- It holds one ball bearing of a pallet lift's crank shaft in a chassis wall.
- Datum: the shaft's axis, and the wall's outer face, on the crank's side. The wall is 6 mm thick steel with an 82 mm bore and, for the screws, four 9 mm holes on a 100 mm circle.
- Bearing: 35 x 72 x 17 mm, flush with the wall's outer face. It is pressed in from that side once the 40 mm shaft is through.
- Screws must go in from the crank's side.
- Behind the wall a sprocket's hub begins 27.5 mm from the datum face. At one of the shuttle's four housings the sprocket's 10B-1 chain comes nearer: its pins end 22.25 mm from that face, and its links run 41 to 56 mm from the axis. At another, the lane drive's 08B-1 chain runs round an axle 85 mm from this shaft: its pins end 21.6 mm from the datum face, and its links come within 44.5 mm of the shaft's axis. The floor lies 59 mm below the axis.
- The shaft spans two welded walls, whose distance varies by some tenths of a millimetre.
- Load: 4.4 kN from the deck and 3.4 kN from a chain at right angles, together 5.6 kN.
- Cold store, -30 to 45 degrees C; 800 a year.

A 6 mm wall is too thin to seat a 17 mm bearing, so the seat goes into a flanged ring behind it. A spigot of 81.94 mm fills the wall's bore and carries the load: 5.6 kN on 82 x 5.5 mm is 12 MPa. The screws only clamp.

The ring is 20 mm long, and so ends 7.5 mm before the sprocket's hub. Behind the wall come 10 mm of flange, then a neck 4 mm long and 78 mm across, which stays 2 mm inside the lift chain's links and leaves 3 mm of steel round the seat. The flange's 116 mm diameter clears the floor by 1 mm. Four M8 threads on a 100 mm circle take the screws from the crank's side. The lift's designer is asked for screws of M8 x 16, which hold over 10 mm and end flush with the flange; 20 mm ones would stand out 4 mm, into the way of the chains' connecting links.

The neck is there for the chains. A flange of 14 mm, right to the ring's end, would lie only 2.25 mm from the lift chain's pins. This chain's connecting link stands out up to 4.1 mm beyond them, and with its clip toward the wall it would strike such a flange by 1.85 mm. It clears the 10 mm flange by 2.15 mm.

The lane chain's pins would lie 1.6 mm from a 14 mm flange, and its connecting link, which stands out up to 3.9 mm, would strike by 2.3 mm. That chain runs right round, so every link passes the flange. The connecting link clears the 10 mm flange by 1.7 mm.

The seat is 17.5 mm deep. The spare 0.5 mm behind the bearing takes up the error in the walls' distance. The 63 mm bore beyond backs the outer ring and lets the shaft through.

All the diameters share one axis, so it is turned from thick C45 tube, then tapped and zinc-plated.

The part in FreeCAD (millimetres):

```python
"""Lift housing."""

import math
import FreeCAD as App
import Part
from FreeCAD import Vector

BOTH = (-1, 1)
LEAD_IN = 0.5
SEAT_GRIP = 0.015
END_FLOAT = 0.5  # at each end of a shaft that spans the weldment
BEARING_OUTSIDE, BEARING_WIDTH = 72, 17  # 6207
SPIGOT_L, SPIGOT_PLAY = 6, 0.06
SPIGOT_D, FLANGE_D, BOLTS_D, LENGTH, SHOULDER_D = 82, 116, 100, 20, 63
NECK_D, NECK_L = 78, 4  # the flange stops short by this neck, so that the chains' connecting links pass it


def grid(across, up, centre=(0, 0)):
    return [(centre[0] + a * across / 2, centre[1] + b * up / 2) for a in BOTH for b in BOTH]


def bolt_circle(d, centre=(0, 0)):
    return grid(d / math.sqrt(2), d / math.sqrt(2), centre)


def half_section(points):
    """Half a turned piece, from (diameter, z) corners."""
    corners = [Vector(d / 2, 0, z) for d, z in points]
    return Part.Face(Part.makePolygon(corners + corners[:1]))


def round_side(d, low, high, edge=LEAD_IN):
    """An outside diameter with both ends chamfered."""
    return [(d - 2 * edge, low), (d, low + edge), (d, high - edge), (d - 2 * edge, high)]


def turned(outside, inside):
    """The section between an outside and an inside profile, both listed with z rising."""
    return half_section(outside + inside[::-1])


spigot, back = SPIGOT_D - SPIGOT_PLAY, LENGTH - NECK_L
seat, depth = BEARING_OUTSIDE - SEAT_GRIP, BEARING_WIDTH + END_FLOAT

outside = [(spigot - 2 * LEAD_IN, 0), (spigot, LEAD_IN), (spigot, SPIGOT_L)]
outside += round_side(FLANGE_D, SPIGOT_L, back)
outside += [(NECK_D, back), *round_side(NECK_D, back, LENGTH)[2:]]
inside = [(seat + 2 * LEAD_IN, 0), (seat, LEAD_IN), (seat, depth), (SHOULDER_D, depth), (SHOULDER_D, LENGTH)]

part = turned(outside, inside).revolve(Vector(0, 0, 0), Vector(0, 0, 1), 360)
holes = [Part.makeCylinder(8 / 2, LENGTH + 2, Vector(x, y, -1)) for x, y in bolt_circle(BOLTS_D)]

result = part.cut(holes)
Part.show(result)
```
